Pliers for wheel nut caps have hard steel jaws, which would scratch chrome and slip on oil. Each jaw needs a covering; 10,000 are needed a year.

The steel, with distances ahead of the pivot:
- A channel from 43 to 70 mm, of 3.2 mm plate. On the plate's middle, its floor is 27 mm wide and each wing 16.5 mm long, bent up by 60 degrees.
- Two 4 mm holes through the floor's centreline, at 53 and 64 mm.
- A neck 13 to 14.5 mm wide, which twists a quarter turn between 21 and 40.5 mm. Its exact form scatters from piece to piece.

The covering must:
- let no steel touch a hexagonal cap of 28 to 60 mm across flats;
- hold with a friction coefficient of at least 0.28 on small caps, and more on the largest, where the jaws lean outwards;
- bear 435 N near the jaw's tip, and a pull of 50 N towards the tip without sliding off;
- resist oil, water and road dirt.

The maker moulds plastics and cannot dip.

Steel must not reach the cap from any side, so the cover wraps both faces and every edge of the channel, 1.5 mm thick on the broad faces. An oil-resistant TPE of 80 Shore A yields a little under load and should grip better than steel. Its friction on oily chrome has to be tested.

The wings are far wider than the neck, so a finished cover could not be slipped on. It is moulded over the primed jaw. The TPE also fills the floor's two holes and ties the inner and outer skins together, which stops the cover from sliding off.

It runs back over most of the twist and thins from 1.4 to 1 mm towards its mouth. The outer edges have a 2.5 mm radius.

The mould opens square to the floor and is gated at the front edge, off the gripping faces. Because the neck's form scatters, the mould shuts on it with yielding PTFE blocks.

CAD program (CadQuery, mm):

```python
"""Jaw cover. The origin is the pivot, in the middle of the lever's plate; the jaw points to -x, and its wings rise to +y."""

from math import cos, radians, sin, tan
import cadquery as cq

T = 3.2  # cold-rolled strip, formed annealed and then hardened to 46 HRC
NECK_DROP, NECK_FROM, NECK_TO = 23, -21, -40.5
NECK = [(14, 0), (13, 8), (13, 23), (13.5, 39), (14, 55), (14, 71), (14, 85), (14.5, 90)]
ROOT_ANGLE, ROOT_R, SKIN_ROOT_R = 10, 3, 1.2  # the neck flares into the jaw
JAW_TIP, JAW_BACK = -70, -43
FLOOR_W, WING_L, WING_ANGLE = 27, 16.5, 60  # on the middle of the plate
BEND_R, CORNER_R = 5, 3.5  # of the steel core
SKIN, SKIN_R = 1.5, 2.5
NECK_SKIN = {2: 1, 3: 1.1, 4: 1.2, 5: 1.3, 6: 1.4}  # by row: it thins toward its mouth
KEY_D, KEY_X = 4, (-64, -53)  # holes in the jaw's floor, through which the cover's two faces join
JAW = cq.Location((0, -NECK_DROP, -T / 2), (1, 0, 0), -90)
NECK_X = [NECK_FROM + (NECK_TO - NECK_FROM) * row / (len(NECK) - 1) for row in range(len(NECK))]


def on_wing(along):
    """Across and up from the middle of the jaw's floor, so far along a wing."""
    return FLOOR_W / 2 + along * cos(radians(WING_ANGLE)), along * sin(radians(WING_ANGLE))


def neck_plane(row):
    """Across the neck at that row, with x along the plate's width. It shifts the jaw onto the plane between the levers."""
    twist = NECK[row][1]
    shift = T / 2 * twist / 90
    return cq.Plane((NECK_X[row], -NECK_DROP, -shift), (0, cos(radians(twist)), sin(radians(twist))), (1, 0, 0))


def root_corners(skin=0):
    """One side of the flare from the neck into the jaw's back edge: x, half width, radius."""
    back, half = JAW_BACK + skin, NECK[-1][0] / 2 + skin
    return [(back, half + (NECK_TO - back) * tan(radians(ROOT_ANGLE)), SKIN_ROOT_R if skin else ROOT_R), (NECK_TO, half, 0)]


def outline(plane, corners):
    """A closed outline through corners of x, y, radius, of which the first is sharp."""
    points = [cq.Vector(x, y) for x, y, _ in corners]
    sketch = plane.moveTo(*corners[0][:2])
    for i, (x, y, radius) in enumerate(corners[1:], 1):
        if not radius:
            sketch = sketch.lineTo(x, y)
            continue
        before = (points[i - 1] - points[i]).normalized()
        after = (points[(i + 1) % len(points)] - points[i]).normalized()
        half = before.getAngle(after) / 2
        start = points[i] + before * (radius / tan(half))
        middle = points[i] + (before + after).normalized() * (radius / sin(half) - radius)
        end = points[i] + after * (radius / tan(half))
        sketch = sketch.lineTo(start.x, start.y).threePointArc((middle.x, middle.y), (end.x, end.y))
    return sketch.close()


def jaw(skin=0):
    """The channel with the root of its neck: bare, or grown by a skin with round edges."""
    thick = T + 2 * skin
    half = thick / 2
    wide, high = on_wing(WING_L + skin)
    dx, dy = half * sin(radians(WING_ANGLE)), half * cos(radians(WING_ANGLE))
    knee = half * tan(radians(WING_ANGLE / 2))
    bend = BEND_R + T / 2
    channel = [
        (-wide - dx, high - dy, 0),
        (-FLOOR_W / 2 - knee, -half, bend + half),
        (FLOOR_W / 2 + knee, -half, bend + half),
        (wide + dx, high - dy, 0),
        (wide - dx, high + dy, 0),
        (FLOOR_W / 2 - knee, half, bend - half),
        (-FLOOR_W / 2 + knee, half, bend - half),
        (-wide + dx, high + dy, 0),
    ]
    body = outline(cq.Workplane("YZ", origin=(JAW_TIP - skin, 0, 0)), channel).extrude(NECK_TO - JAW_TIP + skin)
    notch = outline(
        cq.Workplane("XY"),
        [(JAW_BACK + skin, 2 * wide, 0), *root_corners(skin), (NECK_TO, 2 * wide, 0)],
    ).extrude(2 * high, both=True)
    body = body.cut(notch).cut(notch.mirror("XZ"))
    body = (
        body.edges()
        .filter(lambda e: abs(e.Center().z - high) < 0.01 and abs(e.Length() - thick) < 0.01)
        .fillet(CORNER_R + skin)
    )
    if skin:
        broad = [f for f in body.faces().vals() if f.BoundingBox().xlen > JAW_BACK - JAW_TIP]
        edges = [e for f in broad for e in f.Edges()]
        rim = [e for e in edges if sum(e.isSame(other) for other in edges) == 1]
        body = body.newObject([e for e in rim if e.Center().x < NECK_TO - 0.01]).fillet(SKIN_R)
    return cq.Workplane(obj=body.val().moved(JAW))


def keyed_core():
    """The lever's neck and jaw, with the holes that key the jaw cover."""
    sections = [cq.Workplane(neck_plane(row)).rect(width, T).val() for row, (width, _) in enumerate(NECK)]
    neck = cq.Workplane(obj=cq.Solid.makeLoft(sections))
    keys = (
        cq.Workplane("XZ", origin=(0, -NECK_DROP, -T / 2))
        .pushPoints([(x, 0) for x in KEY_X])
        .circle(KEY_D / 2)
        .extrude(T, both=True)
    )
    return neck.union(jaw()).cut(keys)


cover = jaw(SKIN)
root = cover.faces(">X").val().outerWire()
sections = []
for row, skin in NECK_SKIN.items():
    section = cq.Workplane(neck_plane(row)).rect(NECK[row][0] + 2 * skin, T + 2 * skin).val()
    sections.append(section.fillet2D(SKIN_R * skin / SKIN, section.Vertices()))
sleeve = cq.Workplane(obj=cq.Solid.makeLoft([*sections, root]))

result = cover.union(sleeve).cut(keyed_core())
```
